This piece is the heart of a walking robot's ankle: it lets the foot pitch up to 45 degrees and roll 20 each way about two axes that meet. All sizes are from that meeting point.

The shin hangs on a hardened pin along x, 12 mm across and 52 long. The foot hangs on two pins along y, 12 mm across and 20 long, whose inner ends lie 6.1 mm out and have chamfers of 0.8. All three must sit fast in your piece. Bronze washers face it on all four sides, 15.1 mm out. The pins run in needle bearings centred 21 mm out. There is free height of 36 mm above and 47 below.

Worst load: 4,750 N vertically, half on each end of an axis, repeated at every step. Expect splash water. We build 120 a year.

The short foot pins decide the material. Between its own chamfer and the bore's, each is held over only 7.7 mm, and 2,375 N acts 10.25 mm from the middle of that seat. The mean pressure is 2,375 / (12 x 7.7) = 26 MPa, and the tilting adds 6 x 24,300 / (12 x 7.7²) = 205 at the edges. Aluminium would fret under 230 MPa at every step, so I take 42CrMo4 and blacken it.

The block is milled from plate, 30 mm square, which leaves 0.1 mm to each washer. It is 20 mm high, with 4 mm of steel above and below the bores. Both bores lie in one plane, so the axes meet, and they are reamed to 11.97 for a 0.03 press. Chamfers of 0.4 lead the pins in.

The model, in build123d:

```python
"""Ankle cross."""

from build123d import *

PRESS = 0.03
LEAD_IN = 0.4
CROSS = 30
CROSS_PIN = 12
CROSS_BORE = CROSS_PIN - PRESS
UP = (Align.CENTER, Align.CENTER, Align.MIN)
X, Y, Z = Vector(1, 0, 0), Vector(0, 1, 0), Vector(0, 0, 1)
ADD = Mode.ADD
CUT = Mode.SUBTRACT
ACROSS = {"X": Plane.YZ, "Y": Plane.XZ, "Z": Plane.XY}  # sketches in (y, z), (x, z) and (x, y)


def frame(origin, z=Z, x=None):
    return Plane(Vector(origin), x_dir=x, z_dir=z).location


def pins(places, d, low, high, mode=ADD):
    """A cylinder on the z axis of each place."""
    with Locations(*[at * Pos(0, 0, low) for at in places]):
        Cylinder(d / 2, high - low, align=UP, mode=mode)


def outline(points):
    """A sketch through corners (u, v), or (u, v, radius) where they are rounded."""
    if sum(a[0] * b[1] - a[1] * b[0] for a, b in zip(points, [*points[1:], points[0]])) < 0:
        points = points[::-1]
    with BuildSketch() as sketch:
        Polygon(*[p[:2] for p in points], align=None)
        for p in points:
            if len(p) > 2:
                fillet(sketch.vertices().sort_by_distance((p[0], p[1], 0))[0], p[2])
    return sketch.sketch


def oblong(us, vs, radius):
    return outline([(u, v, radius) for u, v in ((us[0], vs[0]), (us[1], vs[0]), (us[1], vs[1]), (us[0], vs[1]))])


def slab(axis, sketch, span, mode=ADD):
    """Extrudes a sketch along an axis, from one coordinate to the other."""
    way = {"X": X, "Y": Y, "Z": Z}[axis]
    extrude(Pos(way * min(span)) * (ACROSS[axis] * sketch), amount=abs(span[1] - span[0]), dir=way, mode=mode)


def lead_ins(places, d):
    """Chamfers the mouth of a bore; the z axis of each place points out of it."""
    with Locations(*[at * Pos(0, 0, -LEAD_IN) for at in places]):
        Cone(d / 2, d / 2 + LEAD_IN, LEAD_IN, align=UP, mode=CUT)


with BuildPart() as part:
    slab("Z", oblong((-CROSS / 2, CROSS / 2), (-CROSS / 2, CROSS / 2), 5), (-10, 10))
    pins([frame((0, 0, 0), X), frame((0, 0, 0), Y)], CROSS_BORE, -CROSS, CROSS, CUT)
    lead_ins([frame(way * CROSS / 2, way) for way in (X, -X, Y, -Y)], CROSS_BORE)

result = part.part
```
